A lid is needed for the slanted opening at the corner of a robot's wrist casting. A technician removes it to reach the electronics.
- Datum: centre of the casting's flat sloping face. The opening there is 62 mm across.
- Three M3 threads, 7 mm deep, on a 71 mm circle at 5°, 90° and 175°.
- The outside carries on the casting's shape: a barrel of 86 mm diameter at 45° to the face, rising toward the 90° screw. Its axis passes 24 mm below the datum, and its end lies 48 mm beyond that crossing, rounded by 26 mm.
- Cables inside rise up to 15 mm above the face, near its middle.
- Painted to match the casting; wiped with disinfectant; light knocks.
- Screw heads must not stand proud.
- 200 a year.

The outside is given by the casting, so the choices lie inside. A dome with three deep screw wells suits moulding in ABS, which also takes the casting's paint. The shape falls away from the joint on all sides, so it leaves the mould straight along the face's normal.

The wall is 2.5 mm, except outside the screw wells. These break out through the dome's sloping sides, and the wall there thins from about 1.2 mm at their floors to nothing. The dome stands about 29 mm high, which leaves ample room over the cables.

Each screw sits at the bottom of a well, 6 mm across at its foot for a 5.5 mm cap head. The well widens outward by 1° a side for release. Its floor is 2 mm thick with a 3.4 mm hole, so an M3 x 8 screw holds in 6 mm of thread, twice its diameter. The wells stand on the casting's face, so tightening presses on solid plastic and doesn't bend the dome.

The 90° screw sets the floor's thickness. On a 3 mm floor the top of its head would lie 3 + 3 = 6 mm above the face, but at the head's outer edge the dome is only 5.3 mm high, so it would stick out of the slope by up to 0.5 mm. On 2 mm floors all three heads lie at least 0.2 mm under the surface.

The part in FreeCAD (millimetres):

```python
"""Wrist cover."""

import math
import FreeCAD as App
import Part
from FreeCAD import Vector

CLEAR = {2.5: 2.9, 3: 3.4, 4: 4.5, 5: 5.5, 6: 6.6, 8: 9, 12: 13}
d = 86
far = 48
crown = 26
leg = 98
seam = 24
opening = 62
opening_up = 0
screw_angles = (5, 90, 175)
SEAM_ANGLE = 45
COVER_WALL = 2.5
WELL_FLOOR = 2  # for M3 x 8 cap screws; on 3 the head at 90 degrees would stand out of the slope


def tan(degrees):
    return math.tan(math.radians(degrees))


def circle_of(pcd, count, start=0):
    """Points on a pitch circle."""
    turns = [math.radians(start + 360 * k / count) for k in range(count)]
    return [(pcd / 2 * math.cos(t), pcd / 2 * math.sin(t)) for t in turns]


def cone_section(x, y, d, z0, z1, draft=1):
    """A boss or core pin that widens by its draft from z0 to z1."""
    height = z1 - z0
    return Part.makeCone(d / 2, d / 2 + height * tan(draft), height, Vector(x, y, z0))


def housing_body(wall=0):
    """The outside of the housing's barrel with its cover; with a wall, the room inside it."""
    r, top, radius = d / 2 - wall, far - wall, crown - wall
    slope = math.atan2(1.5, r)
    center_r = r - radius
    center_y = top - center_r * math.tan(slope) - radius / math.cos(slope)

    def on_crown(angle):
        return Vector(0, center_y + radius * math.sin(angle), -center_r - radius * math.cos(angle))

    end = math.pi / 2 - slope
    foot_center, foot_edge = Vector(0, -leg, 0), Vector(0, -leg, -r)
    apex = Vector(0, top, 0)
    profile = Part.Wire([
        Part.LineSegment(foot_center, foot_edge).toShape(),
        Part.LineSegment(foot_edge, on_crown(0)).toShape(),
        Part.Arc(on_crown(0), on_crown(end / 2), on_crown(end)).toShape(),
        Part.LineSegment(on_crown(end), apex).toShape(),
        Part.LineSegment(apex, foot_center).toShape(),
    ])
    return Part.Face(profile).revolve(Vector(0, 0, 0), Vector(0, 1, 0), 360)


def seam_face():
    turn = App.Placement(Vector(0, 0, 0), App.Rotation(Vector(1, 0, 0), -SEAM_ANGLE))
    return turn * App.Placement(Vector(0, opening_up, seam), App.Rotation())


def cover_dome(wall=0):
    """What a housing has beyond its seam, standing on the seam."""
    body = housing_body(wall).transformed(seam_face().inverse().toMatrix())
    return body.common(Part.makeBox(2 * d, 2 * d, d, Vector(-d, -d, 0)))


wells = [circle_of(opening + 9, 1, angle)[0] for angle in screw_angles]

room = cover_dome(COVER_WALL)
for x, y in wells:
    room = room.cut(cone_section(x, y, 9.5, 0, d / 2))

part = cover_dome().cut(room)
for x, y in wells:
    part = part.cut(cone_section(x, y, 6, WELL_FLOOR, d / 2))
    part = part.cut(Part.makeCylinder(CLEAR[3] / 2, WELL_FLOOR, Vector(x, y, 0)))

result = part.removeSplitter()
Part.show(result)
```
